The brass pulley of a miniature winch must stay connected to ground while it swings back and forth through 60°. Its bearing is too loose to rely on, so a sliding contact is needed.

Datums are the pulley's axis and the outer face of the 0.8 mm board behind it.

- The contact rubs on a stem 1.95 mm across, free between 0.25 and 2.3 mm from the board.
- It is soldered into a 0.3 mm hole, 4.67 mm below the axis and 0.6 mm to the rear.
- A gear wheel 10 mm across turns over the hole, with its underside 1.3 mm from the board.
- The forward side of the stem is taken by other contacts.

Keep drag negligible: a few hundredths of a newton is enough for a logic signal. One per robot, twelve a year, for dry indoor use.

Under the gear there are only 1.3 mm, so the spring must lie flat beside the board. I bend it from 0.2 mm phosphor bronze, which conducts, springs and solders.

The wire leaves its hole, turns through 90° at 0.6 mm radius and runs 0.8 mm above the board, which leaves 0.4 mm to the gear. A 20° knee carries it to the rear of the stem. The last leg is 3.6 mm long, passes the stem at a tangent and ends 0.4 mm beyond the axis, so the side of the wire rubs and not its cut end.

Arm and root together yield about 0.27 mm for 0.04 N. The knee is therefore formed slightly further than it sits, and the stem pushes it back. Bending stress is about 0.04 × 4.67 / 0.00079 = 240 MPa. Drag on the pulley is negligible.

The part in build123d (millimetres):

```python
"""Wiper, drawn as it sits, pushed back by the stem. The origin is the hole's centre on the board's inner face.
+x points out through the board, whose outer face is x = 0.8; +y leans 20 degrees to the rear from straight up."""

from build123d import *

CONTACT_D = 0.2
WIPER_KNEE = 20
WIPER = [("FEED", 1.0), ("BEND", 90, 0.6), ("FEED", 0.6), ("TURN", -90), ("BEND", WIPER_KNEE, 1.0), ("FEED", 3.6)]


def wire_path(steps):
    """A bent wire's centre line. It starts along +x and bends toward +y until a TURN rolls it."""
    at, heading, toward, edges = Vector(), Vector(1, 0, 0), Vector(0, 1, 0), []
    for word, size, *radius in steps:
        if word == "FEED":
            edges.append(Edge.make_line(at, at + heading * size))
        elif word == "TURN":
            toward = toward.rotate(Axis((0, 0, 0), heading), size)
        else:
            centre, about = at + toward * radius[0], Axis((0, 0, 0), heading.cross(toward))
            edges.append(Edge.make_three_point_arc(*[centre - toward.rotate(about, size * part) * radius[0] for part in (0, 0.5, 1)]))
            heading, toward = heading.rotate(about, size), toward.rotate(about, size)
        at = edges[-1] @ 1
    return Wire(edges)


steps = WIPER
diameter = CONTACT_D

path = wire_path(steps)
with BuildPart() as wire:
    with BuildSketch(Plane.YZ):
        Circle(diameter / 2)
    sweep(path=path)

result = wire.part
```
